The front wall of a small vehicle's tipping cargo box is to be designed. The box is welded from aluminium.

- The side walls are 276 mm high, 4 mm thick, with a hollow rail 24 wide and 30 high along the inside of their top edge. Their outer faces are 1,240 mm apart, so 1,192 mm is free between the rails.
- The floor's top lies 43 mm above the sides' lower edge; the wall is welded to the floor's front edge.
- It leans back 10 degrees, and its top is level with the sides'.
- Angles of 35 x 35 x 3 close the two outer corners.
- 136 kg of cargo slides against it in a 0.5 g stop: 670 N.
- People grip and lean on its top edge. Tools and stones scrape it.
- 2,000 a year.

The sides' section already has what this wall needs: a thin web, and a stiff smooth rail to grip. I use the same 6063-T6 extrusion, so one die serves three walls and the top edge runs round at one height.

The wall is sawn square at 1,192 mm and fits between the side rails. That leaves 20 mm beside each end, down to the sides' webs, and the 35 mm corner angles cover it with 8 mm to spare for welding. No notching is needed.

If half the cargo's push reaches the top rail, 335 N over 1,192 mm gives 50 Nm. The hollow rail has about 1,970 mm³ against bending outward, so it sees 25 MPa. The web is 4 mm thick, with nine shallow flutes 1.2 mm deep on the outer face. The rail's top corners are rounded to 3 mm for hands.

The model, in FreeCAD:

```python
"""Box front, drawn upright: x along the wall, y from its outer face into the box, z up from its own lower edge.

In the box it leans back 10 degrees, and its lower edge lies 4 mm above the sides' lower edge.
"""

import FreeCAD as App
import Part
from FreeCAD import Vector

BOX_H = 276
BOX_Y = 620
BOX_WEB = 4
BOX_RAIL = 24
BOX_RAIL_H = 30


def grooves(first, count, pitch):
    """Corners of the flutes on a profile's face u = 0, from the top down."""
    return [(u, first + k * pitch + v) for k in reversed(range(count)) for u, v in ((0, 2.5), (1.2, 1), (1.2, -1), (0, -2.5))]


def box_section(high, half_length):
    hollow = Part.makeBox(
        2 * half_length,
        BOX_RAIL - 3.2 - BOX_WEB,
        BOX_RAIL_H - 6.4,
        Vector(-half_length, BOX_WEB, high - BOX_RAIL_H + 3.2),
    )
    hollow = hollow.makeFillet(1, [e for e in hollow.Edges if e.BoundBox.XLength > 1])

    corners = [
        (0, 0),
        (BOX_WEB, 0),
        (BOX_WEB, high - BOX_RAIL_H),
        (BOX_RAIL, high - BOX_RAIL_H),
        (BOX_RAIL, high),
        (0, high),
        *grooves(16, 9, 13.5),
    ]
    points = [Vector(-half_length, y, z) for y, z in corners]
    profile = Part.Face(Part.makePolygon(points + points[:1]))
    section = profile.extrude(Vector(2 * half_length, 0, 0))

    top_edges = [e for e in section.Edges if e.BoundBox.XLength > 1 and e.BoundBox.ZMin > high - 0.1]
    return section.makeFillet(3, top_edges).cut(hollow)


result = box_section(BOX_H, BOX_Y - BOX_RAIL)
Part.show(result)
```
